First link of a SCARA robot arm, between shoulder and elbow, 225 mm apart. Datum: shoulder axis and shoulder seat, mm.
- Shoulder output, from below: 54 pilot, eight M4 on a 42 circle. Fixed screw heads on a 78 circle reach to 3 below the seat.
- Elbow output, from above, seat 23.5 higher: 46 pilot, eight M4 on a 34 circle. Fixed heads on a 71 circle reach to 3 above the seat.
- A 3 mm pin clocks each output, midway between two screws.
- The output screws go in from the far side, under flat lids of 84 and 81, each with four M3, on circles of 75 and 72.
- An M10 stop pin hangs down 61 ahead of the shoulder; 1.9 kN acts 11 below its seat.
- The outer arm's 16 mm stop post, 94 from the elbow, must meet this link's side at 153° of bend. Its tip is 22.5 above the shoulder seat.
- Sensor targets, M4: below, 58 behind the shoulder; on top, 167 ahead.
- Tool load 120 N, 175 beyond the elbow; joint torques 56 and 34 N m.
- 3,650 a year, light, dry indoors

With the elbow at 90°, 120 N at 175 mm twists this link with 21 N m while it also bends. A light, ribbed shape needed 3,650 times a year suits die casting in A380.

The link is a shell open below, with top and sides 4 mm thick and ribs of 4 mm at their lower edge. An open shell is soft in twist, so two zigzag ribs cross on a centre rib. They meet at a 19 mm boss for the M10 pin, which has 16.5 mm of thread and a milled seat.

The joints face opposite ways. Each has a 6 mm floor between the reducer and a well for the screws, and a wider recess on the joint side that clears the fixed screw heads. Only the pilots, seats and holes are machined.

The sides draw in to a waist about 71 mm wide, where the outer arm's post meets them at 153°. The draft is 1.5°. A short tail carries the shoulder's sensor target.

The part in build123d (millimetres):

```python
"""Inner arm. The shoulder's axis is x = y = 0 and the elbow lies toward -x; z is the height above the robot's table, with the shoulder seat at 148."""

import functools
import math
from types import SimpleNamespace as Sizes
from build123d import *

def slope(angle):
    return math.tan(math.radians(angle))


def polar(r, angle, about=(0, 0)):
    return about[0] + r * math.cos(math.radians(angle)), about[1] + r * math.sin(math.radians(angle))


def circle_of(r, count, first=0, about=(0, 0)):
    return [polar(r, first + 360 * k / count, about) for k in range(count)]


def mirrored(spots):
    return [(x, side * y) for x, y in spots for side in (-1, 1)]


def level(spots, z):
    return [(x, y, z) for x, y in spots]


def bridge(a, b, r):
    """The circle of radius r (negative: hollow) that touches the circles a and b, each (x, y, r), of an anticlockwise outline."""
    p, q, d = abs(r - a[2]), abs(r - b[2]), math.dist(a[:2], b[:2])
    turn = math.degrees(math.acos((p * p + d * d - q * q) / (2 * p * d)))
    return *polar(p, math.degrees(math.atan2(b[1] - a[1], b[0] - a[0])) + math.copysign(turn, r), a), r


def both_sides(circles):
    """A half outline, listed from +x to -x on the +y side, completed by its mirror image."""
    return [*circles, *((x, -y, r) for x, y, r in circles[::-1] if abs(y) > 1e-6)]


def outline(circles, inset=0):
    """The face inside a string drawn anticlockwise round circles (x, y, r); it runs outside those with a negative r."""
    circles = [(x, y, r - inset) for x, y, r in circles]
    pairs = list(zip(circles, circles[1:] + circles[:1]))
    leans = [max(-1, min(1, round((a[2] - b[2]) / math.dist(a[:2], b[:2]), 11))) for a, b in pairs]
    normals = [math.degrees(math.atan2(b[1] - a[1], b[0] - a[0]) - math.acos(lean)) for (a, b), lean in zip(pairs, leans)]
    edges = []
    for k, (a, b) in enumerate(pairs):
        sweep = (normals[k] - normals[k - 1]) % 360 - 360 * (a[2] < 0)
        edges.append(Edge.make_three_point_arc(*(polar(a[2], normals[k - 1] + sweep * t, a) for t in (0, 0.5, 1))))
        start, end = polar(a[2], normals[k], a), polar(b[2], normals[k], b)
        if math.dist(start, end) > 1e-4:
            edges.append(Edge.make_line(start, end))
    return Face(Wire(edges))


def drafted(face, start, end, draft):
    """A prism over face from height start to end that narrows by draft on its way."""
    prism = Solid.extrude(face.moved(Pos(0, 0, start)), (0, 0, end - start))
    walls = [f for f in prism.faces() if abs(f.normal_at().Z) < 0.5]
    return prism.draft(walls, Plane((0, 0, start), z_dir=(0, 0, end - start)), draft)


def across(face, half=150):
    """A side view (x, z) drawn right through the piece."""
    return Solid.extrude(Plane.XZ.offset(-half) * face, (0, -2 * half, 0))


def turned(*points):
    """The solid that the half section (r, z) sweeps about z."""
    with BuildPart() as body:
        with BuildSketch(Plane.XZ):
            Polygon(*(p for p, q in zip(points, points[1:] + points[:1]) if math.dist(p, q) > 1e-9), align=None)
        revolve(axis=Axis.Z)
    return body.solid()


def peg(r, start, end, draft):
    """A round boss or core pin of radius r at height start that narrows by draft toward end."""
    return turned((0, start), (r, start), (r - abs(end - start) * slope(draft), end), (0, end))


PITCH = {3: 0.5, 4: 0.7, 5: 0.8, 10: 1.5}
CLEARANCE = {3: 3.4, 4: 4.5, 5: 5.5}
LEAD_IN = 0.5
STOCK = 0.5
DOWN = (Align.CENTER, Align.CENTER, Align.MAX)
FLIP = (180, 0, 0)


def bore(d, depth, lead=LEAD_IN):
    """A seat with its lead-in, from z = 0 down."""
    return turned((0, 0), (d / 2 + lead, 0), (d / 2, -lead), (d / 2, -depth), (0, -depth))


def drill_depth(m, depth):
    return depth + 2 * PITCH[m]


def tapped(m, depth):
    """A blind thread with the rest of its drilled hole, from z = 0 down."""
    core, end = (m - PITCH[m]) / 2, drill_depth(m, depth)
    return turned((0, 0), (m / 2, 0), (m / 2, -depth), (core, -depth), (core, -end), (0, -end - core / slope(59)))


INNER_LINK = 225
GEAR_20 = Sizes(flange=86, circle=78, body=70, depth=31, pitch=50.8, width=7.5, inner_circle=62, output=54, output_circle=42)
GEAR_17 = Sizes(flange=79, circle=71, body=62, depth=27, pitch=43.2, width=6.5, inner_circle=54, output=46, output_circle=34)
GEAR_OUTPUT_Z = 10.5
OUTPUT_SCREWS = 8
DOWEL_D = 3
DOWEL_ANGLE = 22.5
BASE_TOP = 137.5
SENSOR_R = 58
ARM_TOP, ARM_UNDER_1, ARM_UNDER_2, ARM_DRAFT, ARM_EDGE = 177, 143, 149.5, 1.5, 2.5
ARM_END_1, ARM_END_2 = (0, 0, 46.5), (-INNER_LINK, 0, 44)
ARM_PLAN = both_sides([ARM_END_1, bridge(ARM_END_1, ARM_END_2, -640), ARM_END_2])
ARM_SIDE = [(290, 300, 10), (-490, 300, 10), (-490, ARM_UNDER_2 + 10, 10), (-176, ARM_UNDER_2 - 200, -200), (-68, ARM_UNDER_1 + 200, 200),
            (290, ARM_UNDER_1 + 10, 10)]
TAIL_PLAN, TAIL_TOP, TAIL_SLOPE = [(56, 0, 8.5), (30, 0, 14)], (64, 0, 164.5), 20
ARM_WALL, ARM_RIB, ARM_FLOOR, PILOT_DEPTH, TAIL_POCKET = 4, 4, 6, 2, [(50.3, side * 2.6, 4.9) for side in (-1, 1)]
CAP_T, SHOULDER_CAP, ELBOW_CAP = 2.5, Sizes(d=84, screws=circle_of(37.5, 4, 45)), Sizes(d=81, screws=circle_of(36, 4, 45))
STOP = Sizes(d=8, nose=11.5, root=0.6, flange=18, flange_t=2, m=10, shank=14, relief=(7.7, 3), key=4, key_depth=4)
BUFFER_X = -61
STOP_BOSS_R = 9.5
STOP_SEAT = ARM_UNDER_1 + 1
STOP_SEAT_D = 20
STOP_THREAD = STOP.shank + 2.5
ELBOW_SEAT = 182
SHOULDER_FACE, ELBOW_FACE = BASE_TOP + GEAR_OUTPUT_Z, ELBOW_SEAT - GEAR_OUTPUT_Z
DOG_1, DOG_2 = (SENSOR_R, 0), (SENSOR_R - INNER_LINK, 0)
DOG_BOSS_R, DOG_BOSS_UNDER, PAD_PLAN, PAD_UNDER = 3.5, 148, [(-73.5, 0, ARM_RIB / 2 - 0.2), (-76, 0, ARM_RIB / 2 - 0.2)], 140.5
NODE_X, NODE_R = -113.5, 8
ARM_ZIGZAG = [(-30, 22), (BUFFER_X, 0), (-87, 35), (NODE_X, 0), (-140, 34), DOG_2, (-197, 22)]
ARM_RIBS = [((BUFFER_X, 0), DOG_2), *zip(mirrored(ARM_ZIGZAG), mirrored(ARM_ZIGZAG[1:]))]


def around(centre, spots):
    return [(centre[0] + x, centre[1] + y) for x, y in spots]


ARM_HUBS = [Sizes(at=(0, 0), gear=GEAR_20, cap=SHOULDER_CAP, face=SHOULDER_FACE, way=1, joint_side=ARM_UNDER_1, cap_side=ARM_TOP),
            Sizes(at=(-INNER_LINK, 0), gear=GEAR_17, cap=ELBOW_CAP, face=ELBOW_FACE, way=-1, joint_side=ARM_TOP, cap_side=ARM_UNDER_2)]


def hub_pocket(hub):
    """The pocket for the output screws and the recess for its cap"""
    pad, floor, seat = hub.face + hub.way * ARM_FLOOR, hub.face + hub.way * (ARM_FLOOR - PILOT_DEPTH), hub.cap_side - hub.way * CAP_T
    with BuildPart() as pocket:
        add(peg(hub.cap.d / 2 - 0.3, seat, floor, 1.5))
        fillet(pocket.edges().filter_by_position(Axis.Z, floor, floor), 1.5)
        add(peg(hub.gear.output / 2, pad, floor, -45), mode=Mode.SUBTRACT)
        for x, y in hub.cap.screws:
            add(drafted(outline([(x, y, 3), (1.3 * x, 1.3 * y, 3)]), seat, floor, -1.2), mode=Mode.SUBTRACT)
        add(peg(hub.cap.d / 2 + 0.45, hub.cap_side, seat, 4))
    return pocket.part.moved(Pos(*hub.at))


def hub_recess(hub):
    """The recess for the reducer's screw heads, with the cast pilot"""
    step, seat = hub.face - hub.way * PILOT_DEPTH, hub.face - hub.way * STOCK
    with BuildPart() as recess:
        add(peg(hub.gear.circle / 2 + 3.9, hub.joint_side, step, 3))
        add(peg(hub.gear.output / 2 - STOCK, step, seat, 3))
    return recess.part.moved(Pos(*hub.at))


@functools.cache
def arm_pockets():
    """The room between the ribs under the inner arm"""
    with BuildSketch() as cells:
        add(outline(ARM_PLAN, ARM_WALL))
        for x, _, r in (ARM_END_1, ARM_END_2):
            with Locations((x, 0)):
                Circle(r - 1.2, mode=Mode.SUBTRACT)
        for x, r in ((BUFFER_X, STOP_BOSS_R), (NODE_X, NODE_R), (DOG_2[0], DOG_BOSS_R)):
            with Locations((x, 0)):
                Circle(r, mode=Mode.SUBTRACT)
        for a, b in ARM_RIBS:
            add(outline([(*a, ARM_RIB / 2), (*b, ARM_RIB / 2)]), mode=Mode.SUBTRACT)
    rounded = [offset(offset(cell, -1.8), 1.8).face() for cell in cells.faces()]
    pockets = [drafted(cell, ARM_UNDER_1 - 1, ARM_TOP - ARM_WALL, ARM_DRAFT)
               for cell in rounded] + [drafted(outline(TAIL_POCKET), ARM_UNDER_1 - 1, TAIL_TOP[2], ARM_DRAFT)]
    pockets += [Pos(BUFFER_X, 0) * peg((STOP.m - PITCH[STOP.m]) / 2 - 0.2, ARM_UNDER_1 - 1, ARM_TOP - ARM_WALL - 2, 1.2),
                Pos(NODE_X, 0) * peg(NODE_R - ARM_RIB + 1, ARM_UNDER_1 - 1, ARM_TOP - ARM_WALL, ARM_DRAFT)]
    return [pocket.fillet(0.8, pocket.faces().sort_by(Axis.Z)[-1].edges()) for pocket in pockets]


def arm_studs():
    """What stands out under the ribs: the boss of the upper sensor target, and a pad beside the stop pin."""
    return [Pos(*DOG_2) * peg(DOG_BOSS_R, ARM_UNDER_2 + 1, DOG_BOSS_UNDER, 3), drafted(outline(PAD_PLAN), ARM_UNDER_1 + 1, PAD_UNDER, 3)]


@functools.cache
def inner_arm_casting():
    with BuildPart() as arm:
        add(drafted(outline(ARM_PLAN), ARM_UNDER_1 - 1, ARM_TOP, ARM_DRAFT))
        fillet(arm.faces().sort_by(Axis.Z)[-1].edges(), ARM_EDGE)
        with BuildPart() as tail:
            add(drafted(outline(TAIL_PLAN), ARM_UNDER_1 - 1, ARM_TOP, ARM_DRAFT))
            split(bisect_by=Plane(TAIL_TOP, z_dir=(slope(TAIL_SLOPE), 0, 1)), keep=Keep.BOTTOM)
            split(bisect_by=Plane.YZ.offset(SHOULDER_CAP.d / 2 + 1))
        add(across(outline(ARM_SIDE)), mode=Mode.INTERSECT)
        add(arm_pockets(), mode=Mode.SUBTRACT)
        add(arm_studs())
        with Locations(DOG_2):  # the hole for the upper sensor target is cored
            add(peg(1.6, ARM_TOP, ARM_TOP - 8, 1.5), mode=Mode.SUBTRACT)
        for hub in ARM_HUBS:
            add([hub_pocket(hub), hub_recess(hub)], mode=Mode.SUBTRACT)
    return arm.part


with BuildPart() as arm:
    add(inner_arm_casting())
    for hub in ARM_HUBS:
        out = Rot(90 + 90 * hub.way, 0, 0)
        with Locations(Pos(*hub.at, hub.face - hub.way * PILOT_DEPTH) * out):
            add(bore(hub.gear.output, PILOT_DEPTH), mode=Mode.SUBTRACT)
            with PolarLocations(hub.gear.output_circle / 2, OUTPUT_SCREWS):
                Cylinder(CLEARANCE[4] / 2, PILOT_DEPTH + ARM_FLOOR, align=DOWN, mode=Mode.SUBTRACT)
        with Locations((*polar(hub.gear.output_circle / 2, hub.way * DOWEL_ANGLE, hub.at), hub.face)):
            Hole(DOWEL_D / 2, ARM_FLOOR)
        with Locations(*level(around(hub.at, hub.cap.screws), hub.cap_side - hub.way * CAP_T)):
            add(tapped(3, 7), rotation=(90 - 90 * hub.way, 0, 0), mode=Mode.SUBTRACT)
    with Locations((BUFFER_X, 0, STOP_SEAT)):  # spot face and M10 for the stop pin
        Cylinder(STOP_SEAT_D / 2, STOP_SEAT - PAD_UNDER, align=DOWN, mode=Mode.SUBTRACT)
        add(tapped(STOP.m, STOP_THREAD), rotation=FLIP, mode=Mode.SUBTRACT)
    with Locations((*DOG_1, ARM_UNDER_1)):
        add(tapped(4, 10), rotation=FLIP, mode=Mode.SUBTRACT)
    with Locations((*DOG_2, ARM_TOP)):
        add(tapped(4, 10), mode=Mode.SUBTRACT)

result = arm.part
```
